Sixty a year of this lever are needed to close both fingers of a robot gripper at once, swinging through about 100 degrees on an actuator's shaft. Taking the palm's front face as datum, the 14 mm shaft ends 24 mm ahead, with a 5 mm key, 20 long, from 2 to 22 mm; two links have their ball joints (8 wide, 5 bore, on washers 10 across and 1 thick) centred 30 mm ahead, opposite each other at radius 21 and turned 34.5° from the key. The actuator peaks at 36 N m, a link can then carry 3.1 kN if one finger takes everything, and fixed posts stand 38 mm from the axis on both sides. When the fingers shut, a lug of 6.5 mm radius on each comes in until its centre lies 26.7 mm from the axis and 29.5 mm ahead.

The key is the hard spot. At 7 mm radius, 36 N m is 5.1 kN on a strip about 2 × 15 mm, less 3.3 mm of its length where the set screw's hole cuts through. That makes some 220 MPa, so I choose 7075, which yields at about 500, and use the whole shaft: the crank is 23 mm thick.

Each ball is bolted on from one side, and its centre is 4 mm above its washer. A 3.1 kN pull tips it with 12.4 N m, so it must sit hard on a flat seat. I leave a 1 mm pad, 10 across, round each M5 thread, and make the threads 12.3 mm deep so that a class 12.9 bolt can be pulled fully tight.

The outline is a 45 mm hub with two small lobes. It reaches 26.5 mm from the axis, clear of the posts. The hub's front edge passes the shut fingers' lugs by only about half a millimetre, so it can't grow. An M6 set screw bears on the key and stops the crank creeping along the shaft. The keyway is broached last.

CAD program (build123d, mm):

```python
"""Crank. z runs forward along the shaft, and the palm's front face lies at z = 268; x points to the key."""

import functools
import math
from types import SimpleNamespace as Sizes
from build123d import *

THREAD_PITCH = {2: 0.4, 2.5: 0.45, 3: 0.5, 4: 0.7, 5: 0.8, 6: 1, 8: 1.25, 10: 1.5}
CLAW_MOTOR = Sizes(d=44, rear=196, gear=50, gear_x=239, face=260, pcd=40, thread=10, boss=22, shaft=14, tip=292, rated=14, peak=36)  # a size 14 strain wave gear behind its face
KEY = Sizes(side=5, length=20, start=270, sunk=3, keyway=2.3)  # DIN 6885 A, for a shaft of 14
CRANK = Sizes(radius=21, angle=34.5, hub=45, lobe=5.5, start=269, web=292, face=293)  # angle: of its pins, from the key, anticlockwise seen from the front; its hub clears the fingers' lugs
ROD_END = Sizes(ball=11.11, wide=8, eye=16, thick=6, bolt=5, flats=9, female=27, male=30, thread=14, washer=(5.3, 10, 1), lug=6.5)
UP = (Align.CENTER, Align.CENTER, Align.MIN)
FROM_FRONT = Location(Plane(origin=(0, 0, 0), x_dir=(0, 1, 0), z_dir=(1, 0, 0)))  # turns a hole to open toward +x, the key's side


def polar(radius, angle, centre=(0, 0)):
    return centre[0] + radius * math.cos(math.radians(angle)), centre[1] + radius * math.sin(math.radians(angle))


def heading(a, b):
    return math.degrees(math.atan2(b[1] - a[1], b[0] - a[0]))


def hull(circles, inset=0, plane=Plane.XY):
    """The outline that a belt takes round circles (x, y, radius), given in order."""
    area = sum(a[0] * b[1] - a[1] * b[0] for a, b in zip(circles, circles[1:] + circles[:1]))
    circles = [(x, y, r - inset) for x, y, r in (circles if area >= 0 else circles[::-1])]
    pairs = list(zip(circles, circles[1:] + circles[:1]))
    normals = [heading(a, b) - math.degrees(math.acos((a[2] - b[2]) / math.dist(a[:2], b[:2]))) for a, b in pairs]
    with BuildSketch(plane) as sketch:
        with BuildLine():
            for (a, b), before, normal in zip(pairs, normals[-1:] + normals, normals):
                CenterArc(a[:2], a[2], before, (normal - before) % 360)
                Line(polar(a[2], normal, a), polar(b[2], normal, b))
        make_face()
    return sketch.sketch


def slab(sketch, low, high, mode=Mode.ADD):
    """Extrudes a sketch on the XY plane between two heights."""
    extrude(Pos(0, 0, low) * sketch, high - low, dir=(0, 0, 1), mode=mode)


@functools.cache
def revolved(*points):
    return Solid.revolve(Face(Wire.make_polygon([(r, 0, z) for r, z in points])), 360, Axis.Z)


def sink(places, *profile):
    """Cuts a round hole at each place; its profile is (radius, height) from the mouth down."""
    with Locations(*places):
        add(revolved((0, profile[0][1]), *[p for p in profile if p[0]], (0, profile[-1][1])), mode=Mode.SUBTRACT)


def drill(places, d, depth, over=0):
    sink(places, (d / 2, over), (d / 2, -depth))


def tap(places, thread, depth, over=0):
    """Blind threads, drilled two pitches deeper. A thread that runs through is a plain hole of its size."""
    core, end = (thread - THREAD_PITCH[thread]) / 2, depth + 2 * THREAD_PITCH[thread]
    sink(places, (thread / 2, over), (thread / 2, -depth), (core, -depth), (core, -end), (0, -end - core * math.tan(math.radians(20))))


def crank_blank():
    """The crank before its keyway is broached."""
    c = CRANK
    pins = [polar(side * c.radius, c.angle) for side in (1, -1)]
    with BuildPart() as crank:
        slab(Rot(0, 0, c.angle) * hull([(c.radius, 0, c.lobe), (0, 0, c.hub / 2), (-c.radius, 0, c.lobe), (0, 0, c.hub / 2)]), c.start, c.web)
        with Locations(*[(*pin, c.web) for pin in pins]):
            Cylinder(ROD_END.washer[1] / 2, c.face - c.web, align=UP)
        drill([Pos(0, 0, c.web)], CLAW_MOTOR.shaft, c.web - c.start)
        tap([Pos(*pin, c.face) for pin in pins], ROD_END.bolt, 12.3)
        sink([Pos(c.hub / 2, 0, c.start + 8) * FROM_FRONT], (3.5, 1), (3.5, -7), (3, -7), (3, CLAW_MOTOR.shaft / 2 - 1 - c.hub / 2))
    return crank.part


with BuildPart() as crank:
    add(crank_blank())
    with Locations((0, 0, CRANK.start)):
        Box(CLAW_MOTOR.shaft / 2 + KEY.keyway, KEY.side, CRANK.web - CRANK.start, align=(Align.MIN, Align.CENTER, Align.MIN), mode=Mode.SUBTRACT)

result = crank.part
```
